- Job: keeps two plates of a small robot's carriage apart on a rod.
- The rod is 5 mm in diameter and passes right through.
- Faces to hold apart: an acrylic plate and a printed plate, 50 mm from face to face, square to the rod. Both have 5.4 mm holes for the rod.
- A small plastic holder will later be bonded round one of the spacers, so the outside should be plain and round.
- Worst load: 35 N along the rod, when the robot is laid on its side.
- Dry indoor use; 24 pieces a year.

Only the length matters here, so this should be a piece of stock tube cut to 50 mm and deburred. Drawn aluminium tube of 8 mm with a 1 mm wall needs no other work.

The 6 mm bore slips over the 5 mm rod with 0.5 mm all round, and even pushed to one side its wall still bears on the plates all round their 5.4 mm holes. The end face has 22 mm² of metal, so 35 N presses on the acrylic with only 1.6 MPa. A printed sleeve would carry that too, but it would need a thicker wall, and its length would depend on the first layer. The drawn surface is round and smooth enough to bond the holder to.

The model, in CadQuery:

```python
"""Short spacer."""

import cadquery as cq

GEAR_RING_Z = 88
BASE_T = 36
PLATE_T = 2
SPACER_D, SPACER_WALL = 8, 1
INNER_Z = GEAR_RING_Z - BASE_T / 2 - PLATE_T
CROSS_Z = 18


def tube(outer, bore, length):
    return cq.Workplane("XY").circle(outer / 2).circle(bore / 2).extrude(length)


length = INNER_Z - CROSS_Z

result = tube(SPACER_D, SPACER_D - 2 * SPACER_WALL, length)
```
